Please design the piece that holds a pressure transducer down on its metal seal. Datum: base deck, z = 0, on the transducer's axis.

The transducer's flange is 16.9 mm across and stands 0.1 mm above the deck. Its can is 13 mm across with a flat at y = −5.5; the flat must set its angle, because its pins enter a circuit board above. The base has M3 threads at x ±8.5, y ±6.2. The board stands on two standoffs at x ±9.7, y = 0, each with an M3 stud 4 mm long that has to be held here, not in the base. A 2.4 mm thermistor is lowered into the base at x = 4.2, y = −9.8 after this piece is fitted.

Gas at 4 bar absolute lifts with about 50 N; crushing the seal takes much more, so the bolts' full pull passes through. Neighbours leave 27 mm in x and 22 in y. Dry side, 4,000 a year.

The flange stands 0.1 mm proud, so a flat plate touches only the flange and puts all the bolts' pull on it. That bends the plate between bolts and flange, which is why it is 4 mm thick and of 17-4PH, much stronger than 304.

The outline is flat, so it is laser cut, then drilled and tapped in a jig. It measures 26 x 20 mm with 2 mm corners. The opening follows the can, flat included, with 0.1 mm of play; that turns the pins to the board's holes and leaves a ring about 1.85 mm wide bearing on the flange.

Bolt holes are 3.4 mm. The two M3 threads for the standoffs use the full 4 mm thickness and keep 1.6 mm of metal to the opening. A 3 mm cut-out lets the thermistor past; it lies so near the edge that it breaks through as a notch.

The model, in build123d:

```python
"""Clamp plate; z = 0 is its underside, which lies on the flange, 0.1 mm above the deck."""

from build123d import *

CLEAR = {2: 2.2, 2.5: 2.7, 3: 3.4, 4: 4.5}
BLOCK_R = 2
CELL_D = 13
CELL_FLAT = 5.5
CLAMP_W, CLAMP_L, CLAMP_T, CLAMP_BOLTS = 26, 20, 4, (17, 12.4)
NTC_AT = (4.2, -9.8)
NTC_WELL_D = 2.5
STANDOFF_X = 9.7


def corners(size, y=0):
    """The four places of a bolt pattern, going round."""
    return [(i * size[0] / 2, y + j * size[1] / 2) for i, j in ((1, 1), (-1, 1), (-1, -1), (1, -1))]


STANDOFFS = [(STANDOFF_X, 0), (-STANDOFF_X, 0)]


def cell_outline(play=0):
    """The transducer's can, whose flat turns its pins to the board's holes."""
    with BuildSketch(mode=Mode.PRIVATE) as can:
        Circle(CELL_D / 2 + play)
        split(bisect_by=Plane.XZ.offset(CELL_FLAT + play), keep=Keep.BOTTOM)
    return can.sketch


def clamp_outline():
    with BuildSketch(mode=Mode.PRIVATE) as outline:
        RectangleRounded(CLAMP_W, CLAMP_L, BLOCK_R)
        add(cell_outline(0.1), mode=Mode.SUBTRACT)
        with Locations(NTC_AT):  # way for the thermistor
            Circle(NTC_WELL_D / 2 + 0.25, mode=Mode.SUBTRACT)
    return outline.sketch


with BuildPart() as plate:
    extrude(clamp_outline(), CLAMP_T)
    with Locations(*corners(CLAMP_BOLTS)):
        Hole(CLEAR[3] / 2)
    with Locations(*STANDOFFS):
        Hole(3 / 2)

result = plate.part
```
